This link connects the elbow of a surgical manipulator to its instrument slide. A steel belt inside it keeps the slide's angle. x runs from the elbow's axis to the slide's; z = 0 is the top of both pulleys.
- The pivots are 320 mm apart. Each hollow shaft has a 42 mm flange that seats at z = 10, and a 20 mm pilot. The elbow's takes eight M4 screws, the slide's four, on 32 mm circles.
- The pulleys are 46 mm in diameter; the 9.5 mm wide belt runs at z = -5.
- It passes two 35 mm idlers at (108, 103) and (146, 65). Their carriers seat at z = 2 and turn for tensioning on 7 mm spigots, 1.5 mm toward +x from those centres, and are held by M4 x 25 screws that reach 13 mm past the carriers' seats.
- Nine wires cross from shaft to shaft on the flanges' side.
- Both sides are closed by removable covers.
- At the end of its driven travel the link folds round the pitch drive's housing, 92 mm in diameter and as high as the link. The housing's axis then stands at (178.5, -23), and at (179.5, -14) at the hard stop, 3 degrees further. Link and covers must stay between the slide's foot, which reaches up to z = -15, and the link above, which begins at z = 32.
- The slide with its endoscope, 5 kg, and 40 N at the cannula act at the far pivot. The cannula is 126 mm from that pivot's axis, so 40 N along the axis also twist the link by up to 5 N m. With the endoscope, yaw tilts that axis by up to 30 degrees: half the slide's weight, 25 N, then acts along it, some 0.35 m from the pivot when the endoscope is drawn back, and adds about 9 N m of twist.
- Make 80 a year.

Belt and wires both run the whole length and must not touch, so I put a web between them: an H section, milled from aluminium plate in two set-ups, with the outline cut last. The web is 8 mm thick. Its upper face is the flanges' seat, and its lower face clears the pulleys by 2 mm.

The outline follows the belt. It bows out round the idler at (108, 103) and curves in below the other one, and its 3.5 mm walls are 4 mm or more off both idlers as drawn, and still 2.5 mm when the carriers are turned. With that hollow curve alone, the outline would clear the drive's housing by 3.7 mm at the end of the driven travel, but 1.2 degrees further it would strike it, and at the hard stop the two would overlap by 5.3 mm. So the lower edge has a second hollow curve, of 48 mm radius about (179.5, -14), which the wall follows. It leaves 2 mm round the housing at the hard stop, and the belt stays well clear of it. The covers' designer is asked to give both covers the same curve, and the wiring's designer to move the wires' tie mount on the web from (240, 18), where it would stand in the wall, to (240, 23). Walls 39 mm high stiffen the bent link, but its covers are only nylon, so its twist under load is to be tested.

Both pivot bores go through the same web, so their 320 mm spacing comes from one set-up; it decides where the instrument's pivot point lies. The idler screws reach 13 mm into the link, so each gets a 5 mm boss on the other side of the 8 mm web. Four 8 mm bosses take M3 screws for the covers from both sides.

The part in CadQuery (millimetres):

```python
"""Main link. Heights here are 20 mm more than the brief's: the top of the pulleys is at z = 20."""

import math
import cadquery as cq

MAIN_LONG = 320
MAIN_Z = (8, 47)
MAIN_SHAPE = ((0, 0, 32), (145, -22, -62), (179.5, -14, -48), (MAIN_LONG, 0, 28), (105, 88, 42))  # the second hollow clears the pitch drive's housing at the hard stop
MAIN_WEB = (22, 30)
IDLER_THROW = 1.5
MAIN_IDLERS = ((108, 103), (146, 65))
ANCHOR_ANGLES = {"offset": 289, "main": 90, "drive": 122, "foot": 7}  # only "main" is used here: it turns the elbow's ring of screws
SPIGOT_D = 7

MAIN_LID_SCREWS = [(42, 37), (84, 72), (198, 64), (268, 25)]


def level(z):
    return cq.Workplane("XY", origin=(0, 0, z))


def wrap(circles, z):
    """The outline of a taut band round circles (x, y, r), taken anticlockwise. A negative radius makes a hollow curve."""

    def touch(c, heading):
        return c[0] + c[2] * math.sin(heading), c[1] - c[2] * math.cos(heading)

    headings = [
        math.atan2(b[1] - a[1], b[0] - a[0]) + math.asin((a[2] - b[2]) / math.dist(a[:2], b[:2]))
        for a, b in zip(circles, circles[1:] + circles[:1])
    ]
    outline = level(z).moveTo(*touch(circles[0], headings[-1]))
    for i, (c, before, heading) in enumerate(zip(circles, headings[-1:] + headings, headings)):
        if i:
            outline = outline.lineTo(*touch(c, before))
        sweep = (heading - before) % math.tau - math.tau * (c[2] < 0)
        outline = outline.threePointArc(touch(c, before + sweep / 2), touch(c, heading))
    return outline.close()


def inset(circles, by):
    return [(x, y, r - by) for x, y, r in circles]


ELBOW_CIRCLE = 32
MAIN_PILOT = 20


def make_main_link():
    z0, z1 = MAIN_Z
    web0, web1 = MAIN_WEB
    pivots = [(0, 0), (MAIN_LONG, 0)]
    room = inset(MAIN_SHAPE, 3.5)
    spigots = [(x + IDLER_THROW, y) for x, y in MAIN_IDLERS]

    link = (
        wrap(MAIN_SHAPE, z0).extrude(z1 - z0)
        .cut(wrap(room, z0).extrude(web0 - z0))
        .cut(wrap(room, web1).extrude(z1 - web1))
        .union(level(z0).pushPoints(MAIN_LID_SCREWS).circle(8 / 2).extrude(z1 - z0))
        .union(level(web1).pushPoints(spigots).circle(12 / 2).extrude(5))
    )

    # pivots, each with a 90 degree lead-in, and their rings of screws
    link = link.copyWorkplane(level(web1)).pushPoints(pivots).cskHole(MAIN_PILOT, MAIN_PILOT + 1, 90, depth=web1 - web0)
    link = (
        link.copyWorkplane(level(web1))
        .polarArray(ELBOW_CIRCLE / 2, ANCHOR_ANGLES["main"], 360, 8)
        .hole(4, web1 - web0)
    )
    link = (
        link.copyWorkplane(level(web1))
        .center(MAIN_LONG, 0)
        .polarArray(32 / 2, 45, 360, 4)
        .hole(4, web1 - web0)
    )

    # idler spigots
    link = link.copyWorkplane(level(web1 + 5)).pushPoints(spigots).hole(4, web1 + 5 - web0)
    link = link.copyWorkplane(level(web0)).pushPoints(spigots).circle(SPIGOT_D / 2).cutBlind(3.5)

    # lid screws, from both sides
    link = link.copyWorkplane(level(z0)).pushPoints(MAIN_LID_SCREWS).circle(3 / 2).cutBlind(8.5)
    link = link.copyWorkplane(level(z1)).pushPoints(MAIN_LID_SCREWS).circle(3 / 2).cutBlind(-8.5)
    return link


result = make_main_link()
```
